A flexible LED display, 256 × 128 × 5 mm and 220 g, sits behind the robot's curved window. It needs a backing that holds it to the curve and lets it be taken out from behind for repair.

Measure from the display's centre, and depths inward from the robot's outer face, a vertical cylinder of R700. The display's back lies at depth 10.5 mm. Its electronics, 80 × 40 mm, stand out from the middle of that back. Pull-release tape, whose thickness is not drawn, holds the rest of the back to the backing. Round the display, the window's frame offers a seat at the same depth, 288 × 136 mm outside. It has four pilot holes for 2.9 mm tapping screws, at ±137 mm across and ±50 mm up, square to the curve; the ±137 is measured on the outer face.

The place is dry and sees driving jolts only. 100 a year.

This is a curved plate that nobody sees, under a load of about 2 N plus jolts. Sintered PA12 comes out with the right curve and needs neither form nor mould.

The plate is 3 mm thick and starts at depth 10.5 mm, so display and frame seat meet the same face. The tape keeps the display on the curve; without it the ends would spring forward, off the plate. The plate covers the whole seat, 288 × 136 mm, which puts 16 mm beside the display for the screws and 4 mm above and below it.

A 90 × 50 mm opening in the middle passes the 80 × 40 mm electronics with 5 mm to spare all round. Its corners are rounded to 10 mm.

Four holes of 3.4 mm take the 2.9 mm screws. They point square to the curve, so the heads sit flat and a screwdriver reaches them from behind.

The model, in build123d:

```python
"""Matrix tray, the display's backing. Screwed to the window's frame, so that the display (here the matrix) comes out from behind.

The display's centre lies at x = 0, z = 392, and the robot's outer face there at y = -436; depth runs toward +y."""

import math
from build123d import *

X, Y, Z = Vector(1, 0, 0), Vector(0, 1, 0), Vector(0, 0, 1)
CLEAR = {3: 3.4, 4: 4.5, 5: 5.5, 6: 6.6}
NOSE_Y = -436
WALL = 3
FACE_R = 700
WINDOW_H = 208
WINDOW_Z = 392
MATRIX_W = 256
MATRIX_H = 128
MATRIX_SEAT, MATRIX_LAP, MATRIX_BOLTS = 10.5, 16, [(x, WINDOW_Z + z) for x in (-137, 137) for z in (-50, 50)]


def prism(sketch, axis, start, end, mode=Mode.ADD):
    """Extrudes a sketch along x (drawn in y, z), y (drawn in x, z) or z."""
    plane = {"x": Plane.YZ.offset(start), "y": Plane.XZ.offset(-start), "z": Plane.XY.offset(start)}[axis]
    return extrude(plane * sketch, end - start, dir={"x": X, "y": Y, "z": Z}[axis], mode=mode)


def rounded(x, y, width, height, radius):
    with BuildSketch() as sketch:
        with Locations((x, y)):
            RectangleRounded(width, height, radius)
    return sketch.sketch


def posts(points, d, length, way=Z, mode=Mode.ADD):
    with Locations(*[Plane(Vector(*p), z_dir=way).location for p in points]):
        Cylinder(d / 2, length, align=(Align.CENTER, Align.CENTER, Align.MIN), mode=mode)


def holes(points, d, depth, way=Z):
    posts(points, d, depth, way, Mode.SUBTRACT)


def on_face(x, z, inset):
    """A point under the face, and the way out there."""
    at = Vector(x, NOSE_Y + FACE_R - math.sqrt(FACE_R ** 2 - x ** 2), z)
    out = (at - Vector(0, NOSE_Y + FACE_R, z)).normalized()
    return at - out * inset, out


def behind_face(outer, inner, sketch, mode=Mode.ADD):
    """A curved slab between two depths under the face."""
    with BuildPart() as slab:
        with BuildSketch(Plane.XY.offset(WINDOW_Z - WINDOW_H)):
            with Locations((0, NOSE_Y + FACE_R)):
                Circle(FACE_R - outer)
                Circle(FACE_R - inner, mode=Mode.SUBTRACT)
        extrude(amount=2 * WINDOW_H)
        prism(sketch, "y", NOSE_Y - 10, NOSE_Y + 70, Mode.INTERSECT)
    add(slab.part, mode=mode)


def matrix_outline(wide, high):
    return rounded(0, WINDOW_Z, MATRIX_W + 2 * wide, MATRIX_H + 2 * high, high + 0.5)


def matrix_holes(d):
    for x, z in MATRIX_BOLTS:
        at, out = on_face(x, z, 0)
        holes([at], d, 20, -out)


with BuildPart() as tray:
    behind_face(MATRIX_SEAT, MATRIX_SEAT + WALL, matrix_outline(MATRIX_LAP, 4))
    behind_face(0, 20, rounded(0, WINDOW_Z, 90, 50, 10), Mode.SUBTRACT)
    matrix_holes(CLEAR[3])

result = tray.part
```
